- Main deck of a four-rotor aircraft: four arms bolt under it, and the electronics stand on it.
- Datum: aircraft centre, x forward, y left.
- Arms, 15 mm wide, run outward at 54° to the x axis. M3 bolts at (±32, ±15.25), and press nuts with a 4.2 mm shank at (±46.1, ±34.7).
- M3 posts, 5 mm thick, at (±32, ±15.25) and (±94, ±15.25).
- Control boards: M3 on a 30.5 mm square at the centre. Video transmitter: M3 on a 30.5 mm and M2 on a 20 mm square, centred at x = -63.
- Cooling fins, 22.5 × 15 mm in plan, hang through the centre.
- Two upright camera plates, 2.5 mm thick, at y = ±10.75, with square tabs 7 mm long at x = 63 and 79.
- Each arm lifts with up to 40 N, 182 mm from its inner bolt.
- 2,000 a year, used outdoors in dry weather.

The plate is flat, full of holes and needed 2,000 times a year, so I rout it from 3 mm phenolic laminate without tooling.

The arms decide the outline. A 39 mm wide body would leave their outer bolts in the air, so four lobes reach out over the roots, to about 89 mm across. Each lobe runs nearly 8 mm past the outer bolt. There a lifting arm presses up with about 40 × 182/32 = 230 N, which needs a load test.

A 25 × 18 mm window leaves 1.25 mm at the ends of the fins and 1.5 mm at their sides. The tab slots have 0.15 mm of play, and a cross cut at each end, because a round cutter can't make room for a square corner. The nose window is only 13 mm wide, which leaves 1.8 mm of sheet beside those cuts. The plate also has a cross slot behind the camera and a notch in its tail.

CAD program (FreeCAD, mm):

```python
"""Lower plate."""

import math
import FreeCAD as App
import Part
from FreeCAD import Vector

MOTOR_X, MOTOR_Y = 138.5, 162.5
PATTERN = 30.5  # standard square of the board stack and the rear bay
POST_Y = PATTERN / 2
MID_POST_X, END_POST_X = 32, 94
LOWER_T = 3
CHEEK_T = 2.5
M3_HOLE = 3.2
M2_HOLE = 2.2
PRESS_NUT_HOLE = 4.2  # standard hole for an M3 press nut
ARM_ANGLE = math.atan2(MOTOR_Y - POST_Y, MOTOR_X - MID_POST_X)
ARM_BOLT_PITCH = 24
BODY_W = 39
WAIST_W = 44
NOSE_X, EAR_R, TAIL_X, NOTCH_X, NOTCH_W = 89, 4.2, -109, -88, 15
WINDOW_W = 20
WINDOW_R = 3
CROSS_BAR_X, NOSE_WINDOW_W, CROSS_SLOT_X = (58, 65), 13, (44, 51)
AIR_WINDOW = (25, 18, 3)  # length, width and corner radius of the window round the cooling fins
CAMERA_W = 19
TAB_L = 7
LOWER_TABS = (63, 79)
TAB_PLAY = 0.15
RELIEF_D = 2.2
VTX_X = -63
VTX_SMALL_PATTERN = 20
QUARTERS = [(1, -1), (1, 1), (-1, 1), (-1, -1)]


def rounded(corners):
    """A face through corners (x, y, radius)."""
    edges, ends = [], []
    for before, corner, after in zip(corners[-1:] + corners[:-1], corners, corners[1:] + corners[:1]):
        at, radius = Vector(corner[0], corner[1], 0), corner[2]
        back = (Vector(before[0], before[1], 0) - at).normalize()
        on = (Vector(after[0], after[1], 0) - at).normalize()
        half = back.getAngle(on) / 2
        start, end = at + back * (radius / math.tan(half)), at + on * (radius / math.tan(half))
        middle = at + (back + on).normalize() * (radius / math.sin(half) - radius)
        ends.append((start, end))
        edges.append(Part.Arc(start, middle, end).toShape())
    for a, b in zip(ends, ends[1:] + ends[:1]):
        if (a[1] - b[0]).Length > 1e-6:
            edges.append(Part.LineSegment(a[1], b[0]).toShape())
    return Part.Face(Part.Wire(Part.sortEdges(edges)[0]))


def both_sides(half):
    """The corners of a left half, then those of its mirror image."""
    return half + [(x, -y, r) for x, y, r in reversed(half)]


def square(pitch, x=0):
    return [(x + sx * pitch / 2, sy * pitch / 2) for sx, sy in QUARTERS]


def posts(x):
    return [(sx * x, sy * POST_Y) for sx, sy in QUARTERS]


def on_arm(sx, sy, along=0):
    """A place on an arm's centre line, measured from its inner bolt."""
    return (sx * (MID_POST_X + along * math.cos(ARM_ANGLE)), sy * (POST_Y + along * math.sin(ARM_ANGLE)))


NUT_HOLES = [on_arm(sx, sy, ARM_BOLT_PITCH) for sx, sy in QUARTERS]
CHEEK_Y = (CAMERA_W + CHEEK_T) / 2
LOBE = [(21, WAIST_W / 2, 6), (44.5, 45.5, 3), (58, 35.5, 3)]  # where a plate reaches out over an arm's root
NOSE = [(NOSE_X, POST_Y - EAR_R, 2), (END_POST_X + EAR_R + 0.1, POST_Y - EAR_R, EAR_R), (END_POST_X + EAR_R + 0.1, BODY_W / 2, EAR_R)]


def tail(width):
    return [(-END_POST_X - 1, width / 2, 8), (TAIL_X, 10, 2.5), (TAIL_X + 3, NOTCH_W / 2, 1.5), (NOTCH_X, NOTCH_W / 2, 3)]


def window(x0, x1, width=WINDOW_W, radius=WINDOW_R):
    return rounded(both_sides([(x1, width / 2, radius), (x0, width / 2, radius)]))


def tab_slots(places):
    """Slots for the camera plates' tabs, with a cross cut at each end for the tabs' square corners."""
    x, y = (TAB_L + TAB_PLAY) / 2, (CHEEK_T + TAB_PLAY) / 2
    r = RELIEF_D / 2
    inner = x - RELIEF_D
    slot = Part.Face(Part.Wire([
        Part.LineSegment(Vector(x, -y, 0), Vector(x, y, 0)).toShape(),
        Part.Arc(Vector(x, y, 0), Vector(x - r, y + r, 0), Vector(inner, y, 0)).toShape(),
        Part.LineSegment(Vector(inner, y, 0), Vector(-inner, y, 0)).toShape(),
        Part.Arc(Vector(-inner, y, 0), Vector(r - x, y + r, 0), Vector(-x, y, 0)).toShape(),
        Part.LineSegment(Vector(-x, y, 0), Vector(-x, -y, 0)).toShape(),
        Part.Arc(Vector(-x, -y, 0), Vector(r - x, -y - r, 0), Vector(-inner, -y, 0)).toShape(),
        Part.LineSegment(Vector(-inner, -y, 0), Vector(inner, -y, 0)).toShape(),
        Part.Arc(Vector(inner, -y, 0), Vector(x - r, -y - r, 0), Vector(x, -y, 0)).toShape(),
    ]))
    return [slot.translated(Vector(place, side * CHEEK_Y, 0)) for place in places for side in (1, -1)]


def holes(places, diameter):
    return [Part.makeCylinder(diameter / 2, LOWER_T + 2, Vector(x, y, -1)) for x, y in places]


front = [*LOBE, (55, BODY_W / 2, 7)]
up = Vector(0, 0, LOWER_T)
plate = rounded(both_sides(NOSE + front[::-1] + [(-x, y, r) for x, y, r in front] + tail(BODY_W))).extrude(up)

length, width, radius = AIR_WINDOW
openings = [window(*CROSS_SLOT_X), window(CROSS_BAR_X[0], 84, NOSE_WINDOW_W)]
openings += tab_slots(LOWER_TABS)
openings.append(window(-length / 2, length / 2, width, radius))

cuts = [face.extrude(up) for face in openings]
cuts += holes(posts(MID_POST_X) + posts(END_POST_X) + square(PATTERN) + square(PATTERN, VTX_X), M3_HOLE)
cuts += holes(square(VTX_SMALL_PATTERN, VTX_X), M2_HOLE)
cuts += holes(NUT_HOLES, PRESS_NUT_HOLE)

result = plate.cut(cuts)
Part.show(result)
```
